An operator's hand pendant needs a home on the back of a plastic machine cover.

- Pendant: 56 mm wide, 110 mm high, 24 mm deep, 155 g.
- Its stop button sits 20 mm above its lower edge, its six keys from 41 mm upward, all within 16 mm of the middle. All must work while it is parked.
- A coiled cord, 13 mm thick over its coils, leaves the middle of its lower end through a stem of 12 mm. The cord stays plugged in, so it cannot be threaded through a hole.
- It goes in and out upward, with one gloved hand.
- The cover's wall is 3 mm thick and almost upright; nuts can be reached behind it.
- Wiped daily with disinfectant.
- Ten a year.

Ten a year pay for no mould, and the pocket has undercuts behind its front lips. Sintered PA12 needs no tool and takes the shape in one piece. As it leaves the machine its surface is rough and porous, and daily wiping does not get it clean. Each cradle is therefore blasted free of powder and then vapour-smoothed: the solvent's vapour makes the skin flow together, closed and smooth enough to wipe clean. Unlike paint it adds no layer, so the pendant keeps its play in the pocket.

The pocket is 56.6 x 24.6 mm, so the pendant slides with 0.3 mm on each side, and it is 55 mm deep. Walls and floor are 3 mm. At the front only two lips of 5 mm hold it. The opening of 46.6 mm between them leaves stop button and keys free.

A slot 16 mm wide runs through the floor to the front. The cord, 13 mm over its coils, enters from there, and the stem of 12 mm follows from above with the pendant. So the cord never has to be unplugged.

The back is 4 mm thick, for two countersunk M4 screws 26 mm apart, one above the other. Their heads lie flush and cannot scratch the pendant.

The model, in OpenSCAD:

```openscad
// Cradle, sintered in PA12 and vapour-smoothed. The pendant stands on y = 0, and its cord hangs through the slot.

$fn = 96;

CLEAR = [[3, 3.4], [4, 4.5], [5, 5.5], [6, 6.6], [8, 9], [10, 11], [12, 13.5], [16, 17.5]];
SUNK_HEAD = 2.24;  // ISO 10642, times the thread
PENDANT = [56, 110, 24];
CRADLE_WALL = 3;
CRADLE_H = 55;
eps = 0.01;

module drill(places, d, depth) {
    for (p = places)
        translate([p.x, p.y, -depth - eps])
            cylinder(d = d, h = depth + 2 * eps);
}

module countersink(places, d, depth) {
    head = SUNK_HEAD * d / 2;
    drill(places, lookup(d, CLEAR), depth);
    for (p = places)
        translate([p.x, p.y, -head])
            cylinder(r1 = 0, r2 = head + eps, h = head + eps);
}

module rounded_rectangle(size, r) {
    offset(r = r)
        square([size.x - 2 * r, size.y - 2 * r], center = true);
}

CRADLE_SCREWS = [[0, 14], [0, 40]];
CRADLE_BACK = 4;

width = PENDANT.x + 0.6;
depth = PENDANT.z + 0.6;

difference() {
    linear_extrude(CRADLE_BACK + depth + CRADLE_WALL)
        translate([0, (CRADLE_H - CRADLE_WALL) / 2])
            rounded_rectangle([width + 2 * CRADLE_WALL, CRADLE_H + CRADLE_WALL], 2);

    translate([0, 0, CRADLE_BACK]) {
        translate([-width / 2, 0, 0])
            cube([width, CRADLE_H + eps, depth]);
        translate([-(width - 10) / 2, 0, 0])
            cube([width - 10, CRADLE_H + eps, 2 * depth]);
        translate([-8, -CRADLE_H / 2, 0])
            cube([16, CRADLE_H, 2 * depth]);
        countersink(CRADLE_SCREWS, 4, CRADLE_BACK);
    }
}
```
